Each air line through a tool changer needs a face seal between two metal halves that part and meet at every tool change. The seat is a dovetail recess, 3 mm deep, 11.4 mm across at its mouth and 12.24 at its floor, with a 6.5 mm air passage in the middle. When docked, the tool's flat face stops between 0 and 0.15 mm above the mouth. The seal holds 7 bar, must not come out when the tool leaves or when air blows through an open line, and is changed by hand from the front. Oil and coolant mist, 5 to 50 °C. Eight go into each of 400 changers: 3,200 a year.

Oil mist points to nitrile, and hand fitting with a light closing force to a soft grade, 50 Shore A. At 3,200 a year a simple compression mould pays. The shape has no undercut: two mould halves, parted outside at the foot's widest edge and inside at the bead's bore, let it out.

The seal is 3.8 high, so it stands 0.8 proud and is squeezed by 0.65 to 0.8 mm, 17 to 21% of its height. A round bead of 0.9 radius makes the contact line.

The wall leans inward, from a bore of 9.4 at the foot to 7.4 at the bead. Air in the line pushes on the underside of that lean and presses the bead against the tool, so sealing grows with pressure. The bore stays wider than the passage.

The foot is 12.7 across, squeezed into the 12.24 floor and caught under the 11.4 mouth. A 0.5 chamfer helps it in.

The part in OpenSCAD (millimetres):

```openscad
// Port seal.

$fn = 96;

LEAD = 0.5;  // lead-in chamfers
SEAL_SEAT_DEPTH = 3;
SEAL_BEAD_D = 11;
SEAL_BORE = 7.4;
SEAL_FOOT_D = 12.7;  // squeezed in its seat
SEAL_FOOT_BORE = 9.4;
SEAL_H = SEAL_SEAT_DEPTH + 0.8;  // from the seat's floor; the tool's face presses the bead down to between 0 and 0.15 above the seat's mouth
SEAL_BEAD_R = (SEAL_BEAD_D - SEAL_BORE) / 4;
SEAL_BEAD_Z = SEAL_H - SEAL_BEAD_R;

module seal() {
    bead = [for (a = [0 : 360 / $fn : 180])
        [SEAL_BORE / 2 + SEAL_BEAD_R + SEAL_BEAD_R * cos(a), SEAL_BEAD_Z + SEAL_BEAD_R * sin(a)]];

    rotate_extrude()
        polygon(concat(
            [
                [SEAL_FOOT_BORE / 2, 0],
                [SEAL_FOOT_D / 2 - LEAD, 0],
                [SEAL_FOOT_D / 2, LEAD]
            ],
            bead
        ));
}

seal();
```
